Closing the back of a square instrument case, 89 mm inside, this plate carries all connections. From the case's axis (right, up, seen from the front) it meets M3 nuts in the case at (±37, -33) and (±37, -7), and it must support the cover's rear lip 18 mm behind it at (±30, 38). It holds a C14 mains inlet (body 27 × 19.5 mm, screws 40 mm apart), a 12 mm fuse holder and a 5/8 inch coaxial socket, both with a flat, two 8 mm recorder sockets 19 mm apart, and an M4 earth stud. Plugging in the mains lead takes up to 50 N, also with the cover off; 500 a year.

With the cover off, only the four lower screws hold the plate, and the inlet sits above them at (-14, 17). The weakest section runs through the upper two screws, 24 mm below the inlet, where the fuse and coaxial holes leave 55 mm of width. In 2 mm steel the stress is 6 × 50 × 24 / (55 × 4) = 33 MPa, well below yield.

The plate is laser cut from DC01, flat, 88.4 mm square, and zinc plated, so no paint lies under the earth stud's nuts.

The fuse holder sits at (-9, -4), under the inlet, for a short live wire. The coaxial socket is beside it at (18, -5), with 9.5 mm between their flanges. Both holes keep a flat, so tightening the nuts can't turn the fittings.

The recorder sockets take the free right side at (18, 17) and (37, 17). Two 4.2 mm holes hold clinched standoffs that reach the cover's lip.

CAD program (build123d, mm):

```python
"""Rear plate."""

from build123d import *

M3_CLEAR = 3.4
CLINCH_HOLE = 4.2
EARTH_HOLE = 4
PLATE = 88.4
PLATE_R = 1
REAR_T = 2
INLET_AT, INLET_CUT, INLET_PITCH = (-14, 17), (27.5, 20), 40  # IEC 60320 C14
FUSE_AT, FUSE_HOLE = (-9, -4), 12.2  # holder for IEC 60127 5 x 20
SOCKET_AT = (18, -5)
SOCKET_HOLE = 16.1
FLAT = 0.6  # keeps fuse holder and socket from turning in their holes
TERMINALS, TERMINAL_HOLE, EARTH_AT = [(18, 17), (37, 17)], 8.2, (10, 35)
REAR_SCREWS = [(x, z) for x in (-37, 37) for z in (-33, -7)]
COVER_SCREWS = [(-30, 38), (30, 38)]
INLET_SCREWS = [(INLET_AT[0] + side * INLET_PITCH / 2, INLET_AT[1]) for side in (-1, 1)]


def holes(places, d):
    """Round holes in the sketch that is open."""
    add([Pos(*at) * Face(Wire.make_circle(d / 2)) for at in places], mode=Mode.SUBTRACT)


def flatted_hole(at, d):
    holes([at], d)
    with Locations((at[0], at[1] + d / 2)):
        Rectangle(d / 2, 2 * FLAT)


with BuildPart() as p:
    with BuildSketch():
        RectangleRounded(PLATE, PLATE, PLATE_R)
        with Locations(INLET_AT):
            RectangleRounded(*INLET_CUT, 2, mode=Mode.SUBTRACT)
        holes(REAR_SCREWS + INLET_SCREWS, M3_CLEAR)
        holes(COVER_SCREWS, CLINCH_HOLE)
        holes(TERMINALS, TERMINAL_HOLE)
        holes([EARTH_AT], EARTH_HOLE)
        flatted_hole(FUSE_AT, FUSE_HOLE)
        flatted_hole(SOCKET_AT, SOCKET_HOLE)
    extrude(amount=REAR_T)

result = p.part
```
